One half of a small housing where an endoscope's lines divide into three hoses. It is washed under water and tested at 0.3 bar. Datum: the shaft's axis at the front face, in the parting plane; distances run back and up.
- Steel ferrules, 18 mm across, enter at the front and at 62 mm back. Their 21 x 2 mm flanges lie 6 to 8 mm inside, with flats 18.1 mm apart, parallel to the parting plane; the shaft's twist must be held there.
- Two 11 mm ferrules with 14 x 2 mm flanges, 4 to 6 mm inside, leave at (32, 23) and (49, 18), leaning 45° up and back.
- The other half has a 1 x 1 mm tongue, its middle 1.9 mm inside the outline, and 4.2 mm spigots, 1 mm high, round 2.2 mm tapping screws at (12, 16), (58, 14.4), (21, -9.6) and (41, -9.6). The screws reach 6 mm past the parting plane.
- 25 a year.

Angled ports, flange grooves and a hollow inside would need a costly mould, so at 25 a year I sinter it from PA12. The material is porous, so it is sealed with epoxy primer.

A groove 2 mm wide and 1.5 mm deep follows the tongue, which leaves 0.5 mm of silicone sealant all round it. The wall is about 3 mm, and the rim is thickened to 3.8 mm so that a 0.9 mm lip stands on each side of the groove. Each flange groove cuts through the inner lip for about 2 mm, and up to 0.6 mm into the sealant's groove. The outer lip and the sealant under and outside the tongue stay whole there, and keep the seam shut. Channels carry the sealant round each ferrule. Wells of 5.2 mm do the same round the spigots, so no screw hole leaks.

The faces meet hard, so the screws can't squeeze the sealant out. Inside the outline are about 2,100 mm²; 0.3 bar pushes with at most 63 N, 16 N a screw. Each 1.7 mm pilot hole holds 4.5 mm of its screw, point included. Flat-sided grooves hold the large flanges against twist.

CAD program (CadQuery, mm):

```python
"""Junction far half: the right one, looking forward, at -x. y runs up and z forward from the front face, so distances back are negative."""

import math
import cadquery as cq


def sin(a): return math.sin(math.radians(a))


def cos(a): return math.cos(math.radians(a))


TONGUE, TONGUE_IN, SEALANT, RIM_HIGH = 1, 1.9, 0.5, 2.5  # TONGUE_IN: from the outside to its middle; SEALANT: the gap all round it
GROOVE, GROOVE_DEEP, SPIGOT_D = TONGUE + 2 * SEALANT, TONGUE + SEALANT, 4.2
WELL_D = SPIGOT_D + 2 * SEALANT
SEAT_PLAY = 0.2
JUNCTION_L, JUNCTION_R, JUNCTION_PORTS, PORT_ANGLE = 62, 13, ((-32, 23), (-49, 18)), 45
JUNCTION_SCREWS, JUNCTION_BOSS = ((-12, 16), (-58, 14.4), (-21, -9.6), (-41, -9.6)), 6.8
FERRULE_D = 18
FERRULE_IN = 8
HOSE_FERRULE_D = 11
HOSE_FERRULE_IN = 6


def rod(plane, d, start, end):
    """A cylinder along the plane's normal, between two distances from the plane."""
    return cq.Workplane(plane).workplane(offset=start).circle(d / 2).extrude(end - start)


def junction_port(k):
    """A port for an arm's hose: z out of the junction."""
    z, y = JUNCTION_PORTS[k]
    return cq.Plane((0, y, z), (1, 0, 0), (0, sin(PORT_ANGLE), -cos(PORT_ANGLE)))


def sealed_seat(body, place, d, depth):
    """A seat in the seam, with a channel that leads the groove's sealant round what lies in it; z = 0 is the shell's outside"""
    body = body.cut(rod(place, d, 15, -depth))
    return body.cut(rod(place, d + 2 * SEALANT, GROOVE / 2 - TONGUE_IN, -GROOVE / 2 - TONGUE_IN))


def ferrule_seat(body, place, d, inside, bore, bore_deep):
    """A shaft ferrule's flange lies between flats, which carry the shaft's twist."""
    body = sealed_seat(body, place, d + SEAT_PLAY, inside)
    groove = rod(place, d + 3.4, 2.1 - inside, -0.1 - inside)
    if d == FERRULE_D:
        flats = cq.Workplane(place).workplane(offset=3 - inside).rect(d + 0.3, 2 * d).extrude(-4)
        groove = groove.intersect(flats)
    return body.cut(groove).cut(rod(place, bore, 0, -bore_deep))


def junction_blank(ports):
    crown = [
        (p.z, p.y)
        for place, y in zip(2 * ports[:1] + 2 * ports[1:], (-8.5, 6, -9.5, 0))
        for p in [place.toWorldCoords((0, y, 0))]
    ]
    wedge = (
        cq.Workplane("ZY")
        .workplane(offset=3 - JUNCTION_R)
        .polyline([(0, 0), (0, 15), *crown, (-JUNCTION_L, crown[-1][1]), (-JUNCTION_L, 0)])
        .close()
        .extrude(2 * (JUNCTION_R - 3))
        .edges()
        .fillet(1.5)
    )
    return cq.Workplane("XY").circle(JUNCTION_R).extrude(-JUNCTION_L).union(wedge)


ports = [junction_port(k) for k in (0, 1)]
front = cq.Plane((0, 0, 0), (1, 0, 0), (0, 0, 1))
back = cq.Plane((0, 0, -JUNCTION_L), (1, 0, 0), (0, 0, -1))
far_side = cq.Workplane("YZ").rect(200, 200).extrude(-2 * JUNCTION_R)

part = junction_blank(ports)

# The shell's outline in the seam, with the ports open to the outside
shell = part
for place in ports:
    shell = shell.cut(rod(place, HOSE_FERRULE_D + SEAT_PLAY, 0, 15))
outline = shell.intersect(far_side).faces(">X").val().outerWire()

# The hollow leaves a thicker wall behind the groove, and bosses for the lower screws
hollow = rod(front, 2 * JUNCTION_R - 6, -FERRULE_IN - 2, FERRULE_IN + 2 - JUNCTION_L)
rim = (
    cq.Workplane("XY")
    .box(2 * RIM_HIGH, 2 * TONGUE_IN, JUNCTION_L, centered=(True, False, False))
    .translate((0, -JUNCTION_R, -JUNCTION_L))
)
bosses = (
    cq.Workplane("YZ")
    .workplane(offset=-JUNCTION_R)
    .pushPoints([(y, z) for z, y in JUNCTION_SCREWS[2:]])
    .circle(JUNCTION_BOSS / 2)
    .extrude(2 * JUNCTION_R)
)
part = part.cut(hollow.cut(rim).cut(bosses))

for place in (front, back):
    part = ferrule_seat(part, place, FERRULE_D, FERRULE_IN, FERRULE_D - 2, FERRULE_IN + 9)
for place in ports:
    part = ferrule_seat(part, place, HOSE_FERRULE_D, HOSE_FERRULE_IN, HOSE_FERRULE_D - 2, 28)

part = part.intersect(far_side)

# The groove for the near half's tongue runs all round
groove_outer = outline.offset2D(GROOVE / 2 - TONGUE_IN)[0]
groove_inner = outline.offset2D(-GROOVE / 2 - TONGUE_IN)[0]
groove = cq.Solid.extrudeLinear(groove_outer, [groove_inner], cq.Vector(-GROOVE_DEEP, 0, 0))
part = part.cut(cq.Workplane(obj=groove))

# Each screw passes through a spigot in a well of sealant, which shuts its hole off from the inside.
for z, y in JUNCTION_SCREWS:
    well = cq.Workplane("YZ", origin=(0, y, z)).circle(WELL_D / 2).extrude(-GROOVE_DEEP)
    pilot = (
        cq.Workplane("XY", origin=(0, y, z))
        .polyline([(0, 0), (0, 1.7 / 2), (-5.4, 1.7 / 2), (-6.6, 0.5 / 2), (-6.6, 0)])
        .close()
        .revolve(360, (0, 0, 0), (1, 0, 0))
    )
    part = part.cut(well).cut(pilot)

result = part
```
